Needed, 100,000 a year: the middle of a phone clamp, from which two sprung jaws slide out 20 mm each, left and right. The datum is the centre of its back, where a 26 mm friction disc bears and a 7 mm spigot enters, pulled with 35 N by a wave spring, 2 mm high, under a 10 mm washer. The jaws close against its ends at 21 mm either side. Each has two 2 mm rods with 4 × 1.4 mm heads and 3.1 mm springs, 38.4 mm long when shut: the right jaw's run 5.0 mm in front of the datum and 13 mm above and below it, the left jaw's 4.1 mm in front and 7.5 mm above and below. Every rod goes in from the end away from its jaw. A cover, 37.8 × 32 × 1 mm, closes the front at 8.1 mm. Each spring pushes with up to 9 N, and the phone weighs 2.5 N.

Four rods and springs must pass each other in little depth, so I give each its own lane, open to the front and closed by the cover. One ABS moulding forms all four, with side pins for the holes in the ends.

A lane is 4.2 mm wide for the rod's head, then narrows to 3.3 mm, which still passes the spring. The head meets that step after 20 mm, so the stop is in the plate and the spring is never crushed solid.

The end walls are 2 mm thick. Each has two 2.15 mm bores that guide its own jaw's rods and two of about 4.15 mm that let in the other jaw's rods, heads and all.

The back is bowed and falls away by 3.2 mm towards top and bottom. The outer lanes lie further forward, so about 0.9 mm of wall remains behind them. In the middle a flat pad faces the disc, with a 1.5 mm wall between it and the wave spring's pocket.

CAD program (CadQuery, mm):

```python
"""Clamp plate."""

import math
import cadquery as cq

DRAFT = 0.6
SIDES = (-1, 1)
DISC_D = 26
SPIGOT_D = 7
SWIVEL_WALL = 1.5
WAVE_D = 10
CLAMP_L, CLAMP_H, CLAMP_FRONT, BACK_CROWN, BACK_EDGE = 42, 35.6, -8.1, -0.2, -3.4
COVER_L = 37.8
COVER_H = 32
COVER_T = 1
CORE_H = 8.4
LANES, HEAD_LANE, SPRING_LANE, GUIDE_D, END_WALL = {1: (-5, 13), -1: (-4.1, 7.5)}, 4.2, 3.3, 2.15, 2  # y and z of each jaw's pair of rods
ROD_HEAD_T = 1.4
JAW_TRAVEL = 20
LANE_END = CLAMP_L / 2 - END_WALL
SPRING_L = CLAMP_L - END_WALL - ROD_HEAD_T - 0.2
ROD_HEAD_X = LANE_END - SPRING_L


def bar(y, width, height, length, draft=DRAFT):
    """A bar that starts at `y` and narrows towards the back. Its width lies along x."""
    return cq.Workplane("ZX", origin=(0, y, 0)).rect(height, width).extrude(length, taper=draft)


def lean(length, draft=DRAFT):
    return length * math.tan(math.radians(draft))


def polar(radius, angle):
    return radius * math.cos(math.radians(angle)), radius * math.sin(math.radians(angle))


def rod_lines():
    """The side that its jaw is on, and the y and z, of each rod."""
    return [(side, y, s * z) for side, (y, z) in LANES.items() for s in SIDES]


def channel(y, z, width, start, end):
    """A round-bottomed groove along the plate, open to its front. Its flanks widen by a degree each."""
    length = y - CLAMP_FRONT
    u, v = polar(width / 2, 89)
    mouth = v + lean(length, 1)
    return (
        cq.Workplane("YZ", origin=(start, y, z))
        .moveTo(u, v)
        .lineTo(-length, mouth)
        .lineTo(-length, -mouth)
        .lineTo(u, -v)
        .threePointArc((width / 2, 0), (u, v))
        .close()
        .extrude(end - start)
    )


def end_bore(end, side, y, z):
    """In one end wall: a guide for a rod of the jaw that lies there, or a hole that the other jaw's rod goes in by."""
    d = GUIDE_D if side == end else HEAD_LANE - 0.05
    return cq.Workplane("YZ", origin=(end * (LANE_END - 0.1), y, z)).circle(d / 2).extrude(end * 20)


cover_y = CLAMP_FRONT + COVER_T

# The lanes are greased; each narrows where the rod's head ends the jaw's travel
lanes = bar(CLAMP_FRONT, CLAMP_L, CORE_H, -SWIVEL_WALL - CLAMP_FRONT)
for side, y, z in rod_lines():
    lanes = lanes.union(channel(y, z, SPRING_LANE, -CLAMP_L / 2, CLAMP_L / 2))
    lanes = lanes.union(channel(y, z, HEAD_LANE, -side * CLAMP_L / 2, side * (ROD_HEAD_X + JAW_TRAVEL)))
lanes = lanes.intersect(bar(CLAMP_FRONT, 2 * LANE_END + 2 * lean(LANES[1][0] - CLAMP_FRONT), CLAMP_H, 7))

section = (
    cq.Sketch()
    .arc((BACK_EDGE, -CLAMP_H / 2), (BACK_CROWN, 0), (BACK_EDGE, CLAMP_H / 2))
    .segment((CLAMP_FRONT, CLAMP_H / 2 + 0.1))
    .segment((CLAMP_FRONT, -CLAMP_H / 2 - 0.1))
    .close()
    .assemble()
    .vertices(">X")
    .fillet(1)
)
drafted_ends = (
    cq.Workplane(cq.Plane(origin=(0, CLAMP_FRONT, 0), xDir=(1, 0, 0), normal=(0, 1, 0)))
    .rect(CLAMP_L, CLAMP_H + 2)
    .workplane(offset=9)
    .rect(CLAMP_L - 2 * lean(9, 0.5), CLAMP_H + 2 - 2 * lean(9, 0.5))
    .loft()
)
plate = cq.Workplane("YZ").placeSketch(section).extrude(CLAMP_L / 2, both=True).intersect(drafted_ends)
plate = (
    plate.edges()
    .filter(lambda e: abs(e.Center().x) > CLAMP_L / 2 - 0.2 and e.Center().y > CLAMP_FRONT + 0.1)
    .chamfer(0.25)
)
plate = plate.union(cq.Workplane("XZ").circle((DISC_D - 0.4) / 2).extrude(2.5))

# Under the cover: its step, four lanes for rods and springs, and the swivel's pocket
plate = plate.cut(bar(CLAMP_FRONT, COVER_L + 0.3, COVER_H + 0.2, COVER_T, draft=0).edges("|Y").fillet(0.4))
plate = plate.cut(lanes)
for end in SIDES:
    for side, y, z in rod_lines():
        plate = plate.cut(end_bore(end, side, y, z))
pocket_r, pocket_depth = (WAVE_D + 0.4) / 2, -SWIVEL_WALL - cover_y
pocket = cq.Solid.makeCone(
    pocket_r,
    pocket_r + lean(pocket_depth),
    pocket_depth,
    cq.Vector(0, -SWIVEL_WALL, 0),
    cq.Vector(0, -1, 0),
)
plate = plate.cut(cq.Workplane(obj=pocket))
plate = plate.cut(bar(cover_y, 6.4, 2 * LANES[-1][1], LANES[-1][0] + 0.6 - cover_y))
plate = plate.cut(cq.Workplane("XZ").circle((SPIGOT_D + 0.2) / 2).extrude(3))

result = plate
```
